This lid closes the top of a cleaning robot and is also its control panel.

- Datum: the hinge axis, at mid-width. Two torque hinges, 1.5 N m each, 62 to either side; their leaves, 48 wide, bear on a face 4 above the axis. Each leaf has two M4 threads, 32 apart, 15 ahead of the axis.
- It covers a tray 272 wide that reaches 402 ahead, and rests on the rim, 6 below the axis. Room: 421 ahead, 219 to each side.
- Touch screen: 250 x 160 x 4, body 226 x 138 x 20 behind it, 0.72 kg. Four M3 threads in its back, 6 in from the edges.
- Emergency stop and key switch, for 22 mm panel holes.
- Tank roof: it is the tray's floor, 18 below the axis. A hollow in it, 172 wide and from 40 to 250 ahead, is 37 below. A cap of 150 mm diameter sits in the hollow, centred 126 ahead.
- Cables leave the tray over its front rim, within 20 of mid-width.
- Someone will hit the stop with a fist: 500 N.
- It stays open where it is left. Wet hands; 400 a year.

The screen, switches and hinges all want seats in one thin shell, so I mould it in ABS with a 3 mm wall, about 416 long and 406 wide.

The screen drops into a rebate from above and is screwed from below. Lid, screen and switches weigh some 1.4 kg, about 160 mm ahead of the axis. That is 2.2 N m against the hinges' 3, so it stays where it is left.

The switches sit ahead of the screen, 42 to each side. A blow on the stop would land on thin plastic beside the screen's window. So three cross-shaped posts stand round that hole and end 0.5 mm above the floor of the hollow in the tank's roof, clear of the cap. At their feet they share 94 mm²: 500 N gives 5.3 MPa.

The hinges' leaves are held by countersunk screws from above. A finger recess at each front corner opens the lid from either side.

CAD program (FreeCAD, mm):

```python
"""Lid. The hinge axis lies along x at y = 110, z = 955; ahead is -y, and up is +z.
The plan is the robot's outline from above, and s is the way round it from the nose."""

import math
import FreeCAD as App
import Part
from FreeCAD import Vector

NOSE_Y = -451
PLAN_FRONT = [(325, 16), (215, 56), (495, 89)]  # arcs: radius, heading at the end
PLAN_STRAIGHT = 118
PLAN_CORNER = (163, 169)  # a last arc closes the tail
CLEARANCE = {3: 3.4, 4: 4.5, 5: 5.5, 6: 6.6, 8: 9, 12: 12.5}
SUNK_HEAD = 2.24  # ISO 10642, times the thread
COARSE = {3: 3.6, 4: 4.8}  # ISO 273, where a moulding's shrinkage sets the holes' distance
BASIN = (-86, 86, -140, 70, 918)  # the hollow in the tank's roof: x0, x1, y0, y1, floor
COVER_WALL = 3
INSIDE_R = COVER_WALL / 2
RIB_R = 0.8
LID = [(92, 949), (93, 955), (106, 962)]
LID_FRONT, LID_REAR, LID_DRAFT = -310, 106, 3.5  # the mould shuts off on both ends
LID_GRIP = (262, 956)  # finger recess: s, top
SCREEN_Y, SCREEN, SCREEN_BODY = -3, (250, 160, 4), (226, 138, 20)
SWITCH_X, SWITCH_Y, SWITCH_HOLE = 42, -105, 22.3  # 22 mm panel devices
LID_POST, LID_POST_R = (11, 2.6), 23  # three crosses of ribs take a blow on the stop button down to the tank
LID_HINGE = (62, 110, 955)
SIDES = (-1, 1)


def sin(degrees):
    return math.sin(math.radians(degrees))


def cos(degrees):
    return math.cos(math.radians(degrees))


def outward(heading):
    return Vector(sin(heading), -cos(heading), 0)


def plan_runs():
    """The left half of the plan as runs: s, point and heading at the start, length, radius (0: straight)."""
    runs, s, at, heading = [], 0, Vector(0, NOSE_Y, 0), 0
    for radius, end in [*PLAN_FRONT, (0, PLAN_FRONT[-1][1]), PLAN_CORNER, (None, 180)]:
        radius = at.x / sin(heading) if radius is None else radius
        length = radius * math.radians(end - heading) if radius else PLAN_STRAIGHT
        runs.append((s, at, heading, length, radius))
        at = at + ((outward(end) - outward(heading)) * radius if radius else outward(heading + 90) * length)
        s, heading = s + length, end
    return runs


TAIL_S = plan_runs()[-1][0] + plan_runs()[-1][3]


def plan(s):
    """Point and heading of the plan at s."""
    s = (s + TAIL_S) % (2 * TAIL_S) - TAIL_S
    start, at, heading, _, radius = [run for run in plan_runs() if run[0] <= abs(s)][-1]
    way = abs(s) - start
    end = heading + (math.degrees(way / radius) if radius else 0)
    at = at + ((outward(end) - outward(heading)) * radius if radius else outward(heading + 90) * way)
    return (at, end) if s >= 0 else (Vector(-at.x, at.y, 0), -end)


def on_plan(s, inset, z):
    at, heading = plan(s)
    return at - outward(heading) * inset + Vector(0, 0, z)


def plan_wire(inset, z=0):
    marks = [run[0] for run in plan_runs()[1:]]
    marks = [-s for s in marks[::-1]] + marks + [2 * TAIL_S - marks[-1]]
    edges = []
    for a, b in zip(marks, marks[1:]):
        ends = [on_plan(s, inset, z) for s in (a, (a + b) / 2, b)]
        if plan(a + 1)[1] == plan(b - 1)[1]:
            edges.append(Part.makeLine(ends[0], ends[2]))
        else:
            edges.append(Part.Arc(*ends).toShape())
    return Part.Wire(edges)


def hull(profile, wall=0):
    """A solid through the plan at each (inset, z) of a rising profile; with wall, the room inside it."""
    points = [Vector(profile[0][0] + 1, profile[0][1], 0), *(Vector(*p, 0) for p in profile), Vector(profile[-1][0] + 1, profile[-1][1], 0)]
    normals = [(b - a).cross(Vector(0, 0, 1)).normalize() for a, b in zip(points, points[1:])]
    moved = [p + (m + n) * (wall / (1 + m.dot(n))) for p, m, n in zip(points[1:], normals, normals[1:])]
    return Part.makeLoft([plan_wire(p.x, p.y) for p in moved], True, True)


def rounded(width, height, radius, z):
    """A rectangle's outline with round corners."""
    x, y = width / 2 - radius, height / 2 - radius
    arcs = [Part.makeCircle(radius, Vector(u * x, v * y, z), Vector(0, 0, 1), 90 * k, 90 * k + 90)
            for k, (u, v) in enumerate(((1, 1), (-1, 1), (-1, -1), (1, -1)))]
    edges = []
    for arc, following in zip(arcs, arcs[1:] + arcs[:1]):
        edges += [arc, Part.makeLine(arc.valueAt(arc.LastParameter), following.valueAt(following.FirstParameter))]
    return Part.Wire(edges)


def taper(place, size, start, end, grow, turn=0):
    """A loft from a rectangle (width, height, radius) at start to one grown all round at end, along z from a place."""
    wires = [rounded(size[0] + 2 * g, size[1] + 2 * g, size[2] + g, z) for z, g in ((start, 0), (end, grow))]
    solid = Part.makeLoft(wires, True, True)
    solid.Placement = App.Placement(place, App.Rotation(Vector(0, 0, 1), turn))
    return solid


def grid(x, y):
    return [(u * x, v * y) for v in SIDES for u in SIDES]


def circle_of(radius, count, start=0):
    return [(radius * cos(start + 360 * k / count), radius * sin(start + 360 * k / count)) for k in range(count)]


def level_edges(shape, z):
    return [e for e in shape.Edges if all(abs(v.Z - z) < 1e-3 for v in e.Vertexes) and abs(e.CenterOfMass.z - z) < 1e-3]


LID_HINGES = [Vector(side * LID_HINGE[0], *LID_HINGE[1:]) for side in SIDES]
LID_TOP = LID[-1][1]
CEILING = LID_TOP - COVER_WALL
SCREEN_PLACE = Vector(0, SCREEN_Y, CEILING)
SCREEN_SCREWS = [SCREEN_PLACE + Vector(x, y, -COVER_WALL) for x, y in grid(SCREEN[0] / 2 - 6, SCREEN[1] / 2 - 6)]
LEAF_SCREWS = [p + Vector(x, -15, LID_TOP - LID_HINGE[2]) for p in LID_HINGES for x in (-16, 16)]
KEY_SWITCH, STOP_BUTTON = (Vector(side * SWITCH_X, SWITCH_Y, LID_TOP) for side in SIDES)


def lean(wall, z):
    return wall + (z - LID[0][1]) * math.tan(math.radians(LID_DRAFT))


def front_y(wall, z):
    return LID_FRONT + lean(wall, z)


def rear_y(wall, z):
    return LID_REAR + 0.5 - lean(wall, z)


def ends(wall):
    points = [Vector(-300, front_y(wall, 930), 930), Vector(-300, rear_y(wall, 930), 930),
              Vector(-300, rear_y(wall, 970), 970), Vector(-300, front_y(wall, 970), 970)]
    return Part.Face(Part.makePolygon(points + points[:1])).extrude(Vector(600, 0, 0))


def rebate(wall):
    return taper(SCREEN_PLACE, (SCREEN[0] + 2 * (RIB_R + wall), SCREEN[1] + 2 * (RIB_R + wall), 6 + wall), -wall, 6, 0.5)


def lid_body():
    body = hull(LID).common(ends(0)).cut(rebate(0))
    return body.makeFillet(RIB_R, level_edges(body, CEILING))


def inside_corners(room):
    """The room's edges at both ends and round the screen's rebate."""
    corners = []
    for edge in room.Edges:
        c = edge.CenterOfMass
        front = abs(c.y - front_y(COVER_WALL, c.z)) < 0.005 and c.z > 941
        rear = abs(c.y - rear_y(COVER_WALL, c.z)) < 0.005 and c.z > 954  # the fillet runs on down the smooth bend
        if front or rear:
            corners.append(edge)
    reach = RIB_R + COVER_WALL + 1
    for edge in level_edges(room, CEILING):
        c = edge.CenterOfMass
        if abs(c.x) < SCREEN[0] / 2 + reach and abs(c.y - SCREEN_Y) < SCREEN[1] / 2 + reach:
            corners.append(edge)
    return corners


def lid_room():
    room = hull([(LID[0][0] - 2, LID[0][1] - 12), *LID[1:]], COVER_WALL)
    bend = [e for e in room.Edges
            if LID[0][1] < e.CenterOfMass.z < CEILING - 1 and abs(e.Vertexes[0].Z - e.Vertexes[-1].Z) < 1e-3]
    room = room.makeFillet(INSIDE_R, bend)
    room = room.common(ends(COVER_WALL)).cut(rebate(COVER_WALL))
    room = room.makeFillet(INSIDE_R, inside_corners(room))
    openings = []
    for side in SIDES:
        s = side * LID_GRIP[0]
        openings.append(taper(on_plan(s, LID[0][0], LID_GRIP[1]), (36, 22, 2), 0, -10, 4, plan(s)[1]))
    openings += [taper(p, (52, 16, 1), 4, -8, 0.5) for p in LID_HINGES]
    openings.append(taper(Vector(0, LID_FRONT, CEILING), (40, 14, 1), 0, -12, 2))  # way for the cables over the front rim
    openings.append(taper(SCREEN_PLACE, (SCREEN_BODY[0] + 1, SCREEN_BODY[1] + 1, 3), 1, -4, 0.2))
    openings += [Part.makeCylinder(COARSE[3] / 2, COVER_WALL + 1, p - Vector(0, 0, 0.5)) for p in SCREEN_SCREWS]
    openings += [Part.makeCylinder(SWITCH_HOLE / 2, 5, p - Vector(0, 0, 4)) for p in (KEY_SWITCH, STOP_BUTTON)]
    return room.fuse(openings)


def sunk_holes(places, d, grip):
    cutters = []
    for p in places:
        r, rim = CLEARANCE[d] / 2, SUNK_HEAD * d / 2
        cutters.append(Part.makeCylinder(r, grip + 5, p - Vector(0, 0, grip + 2)))
        cutters.append(Part.makeCone(r, rim + 1, rim - r + 1, p - Vector(0, 0, rim - r)))
    return cutters


def lid_posts():
    foot = BASIN[-1] + 0.5 - LID_TOP
    blades = [taper(Vector(0, 0, 0), (*LID_POST, 0.8), -COVER_WALL, foot, -0.45, turn) for turn in (0, 90)]
    post = blades[0].fuse(blades[1]).removeSplitter()
    creases = [e for e in post.Edges if e.Length > 10 and math.hypot(e.CenterOfMass.x, e.CenterOfMass.y) < 2]
    post = post.makeFillet(RIB_R, creases)
    return [post.translated(STOP_BUTTON + Vector(x, y, 0)) for x, y in circle_of(LID_POST_R, 3, 55)]


lid = lid_body().cut(lid_room())
lid = lid.cut(sunk_holes(LEAF_SCREWS, 4, COVER_WALL))
lid = lid.fuse(lid_posts()).removeSplitter()

result = lid
Part.show(result)
```
